You're designing the tray that holds the filters above the dust in a robot vacuum's bin. The owner lifts it out to clean it.

Heights are from the floor, in mm. The bin is 110 x 81.4 inside at z 68, corners 3, and narrows downward by 0.6 degrees a side. Four posts in it end at z 51 and carry the tray. Self-adhesive foam tape, 4 wide and 1.5 thick, seals the tray to the bin and should be squeezed to about 1.1. From above come a mesh of 0.5, a foam of 3 and a pleated filter of 105 x 76.5 x 6. The bin's lid holds them down at z 61.7.

Air goes up through the stack, at up to 3 kPa when it is clogged. While a dock empties the bin the flow reverses. The dock is laid out for a suction of up to 20 kPa; how much of that reaches the filters hasn't been measured. 100,000 a year.

The stack is 9.5 mm high and must end at the lid, so the tray stands on the posts at z 51 and its rim lies at z 61.6, with a floor of 1.2 mm. Outside it is 107.8 x 79.2 mm at the rim, 1.03 mm short of the bin at that height all round for the tape, and it narrows with the bin. Walls of 1.3 mm leave 105.2 x 76.6 mm for the pleated filter. It is a plain ABS moulding that opens upward.

Three windows of 31 x 71 mm open most of the floor to the air, with bars 3 mm wide between them.

With a plain rim, the tray would give the owner nothing to lift it by: its rim lies 6.4 mm below the bin's, tape fills the gap outside it and the pleated filter fills the inside. So its front wall has a lug 12 mm wide that rises to z 67, with a lip at the top that reaches 1.5 mm forward. The bin's front wall is cut down to z 62 there, over 96 mm, to let the air out, so with the lid open the lug stands 5 mm free. Thumb and finger pinch it from front and rear, and the lip keeps them from slipping off. The lid's underside at z 68 clears it. The lug leaves nine tenths of the opening to the air.

In normal running, 3 kPa lifts the whole stack with about 26 N against the lid, so the bars carry next to nothing. Reversed flow presses the filters on them. At 1 kPa a bar only as deep as the floor, taken as simply supported, would see about 30 MPa, near what ABS should bear. If the bin's inlet is blocked, most of the dock's 20 kPa can fall on the filters. That would be about 600 MPa, and such bars would break. So they are 6 mm deep instead of 1.2, downward to z 46.2, and run from the front wall to the rear one. At 20 kPa, over the 76.4 mm between those walls, they then see about 28 MPa. The two walls carry the bars' ends to the posts, which stand at the bin's sides. At 10.6 mm high the walls would see about 39 MPa, so they too reach down to z 46.2, which brings them to about 18 MPa. The front one passes 0.5 mm behind the rubber flap that hangs over the bin's inlet. The side walls stand on the posts and end at z 51. The pressure during emptying still has to be measured before the tool is cut.

The part in build123d (millimetres):

```python
"""Filter frame."""

import math
from build123d import *

DRAFT = 0.6
ROOT_R = 0.6  # inside, where the walls meet the floor
BIN_Y = (64, 150)
DUST_X = 55
FILTER_Z = 51
FILTER_TOP = 61.6
TAPE_GAP = 1.1
BAR_Z = 46.2  # the bars, and the walls at their ends, reach down to here to bear the dock's suction
LUG_W, LUG_TOP, LUG_LIP = 12, 67, 1.5  # the owner lifts the tray by it
SHUT = 3  # lean of the lug's sides, along which the halves of the mould shut on each other


def face_of(edges):
    face = Face(Wire(edges))
    return face if face.normal_at().Z > 0 else -face


def poly(points, r=0):
    face = face_of(Wire.make_polygon(points).edges())
    return face.fillet_2d(r, face.vertices()) if r else face


def rect(x0, x1, y0, y1, r=0):
    return poly([(x0, y0), (x1, y0), (x1, y1), (x0, y1)], r)


def centred(x, y, w, h, r=0):
    return rect(x - w / 2, x + w / 2, y - h / 2, y + h / 2, r)


def prism(face, a, b, along="Z", draft=DRAFT):
    """A sketch drawn at a and extruded to b, narrowing by the draft. Sketches lie in x y (along Z), y z (X) or x z (Y)."""
    plane, a, b = {"Z": (Plane.XY, a, b), "X": (Plane.YZ, a, b), "Y": (Plane.XZ, -a, -b)}[along]
    solid = Solid.extrude(face.faces()[0], (0, 0, b - a))
    if draft:
        walls = [f for f in solid.faces() if abs(f.normal_at().Z) < 0.5]
        solid = solid.draft(walls, Plane.XY, math.copysign(1, b - a) * draft)
    return plane.offset(a).location * solid


def block(face, a, b, along="Z"):
    return prism(face, a, b, along, 0)


def flat(items):
    return [s for item in items for s in (flat(item) if isinstance(item, (list, tuple)) else item.solids())]


def join(*solids):
    add(flat(solids))


def cut(*solids):
    add(flat(solids), mode=Mode.SUBTRACT)


def rounded(core, r, end=-1):
    """A core with the rim of its top face rounded, or of its bottom face if end is 0."""
    return core.fillet(r, core.faces().sort_by(Axis.Z)[end].edges())


def dust_room(inset=0):
    return rect(inset - DUST_X, DUST_X - inset, BIN_Y[0] + 2.3 + inset, BIN_Y[1] - 2.3 - inset, max(3 - inset, 1))


FILTER_INSET = TAPE_GAP + 1.3  # the frame's inside

with BuildPart() as frame:
    join(prism(dust_room(TAPE_GAP), FILTER_TOP, BAR_Z))
    # under the floor only the two bars and the front and rear walls remain; the sides rest on the bin's posts
    cut([prism(centred(x, 107, w, 76.2, 1), FILTER_Z, BAR_Z - 1, draft=-DRAFT) for x, w in ((-40, 43), (0, 31), (40, 43))])
    cut(rounded(prism(dust_room(FILTER_INSET), FILTER_TOP, FILTER_Z + 1.2), ROOT_R, 0), [block(centred(x, 107, 31, 71, 2), FILTER_Z, FILTER_Z + 2) for x in (-34, 0, 34)])
    # the lug stands on the front wall, within its thickness, so that the filters lift out past it
    front = BIN_Y[0] + 2.3 + TAPE_GAP
    lug = poly([(front + 0.1, FILTER_TOP - 0.5), (front, LUG_TOP - 1.2), (front - LUG_LIP, LUG_TOP - 1.2), (front - LUG_LIP + 0.3, LUG_TOP), (front + 1.1, LUG_TOP), (front + 1.2, FILTER_TOP - 0.5)])
    join(block(lug, -LUG_W, LUG_W, "X") & prism(centred(0, front, LUG_W, 10), FILTER_TOP - 1, LUG_TOP + 1, draft=SHUT))

result = frame.part
```
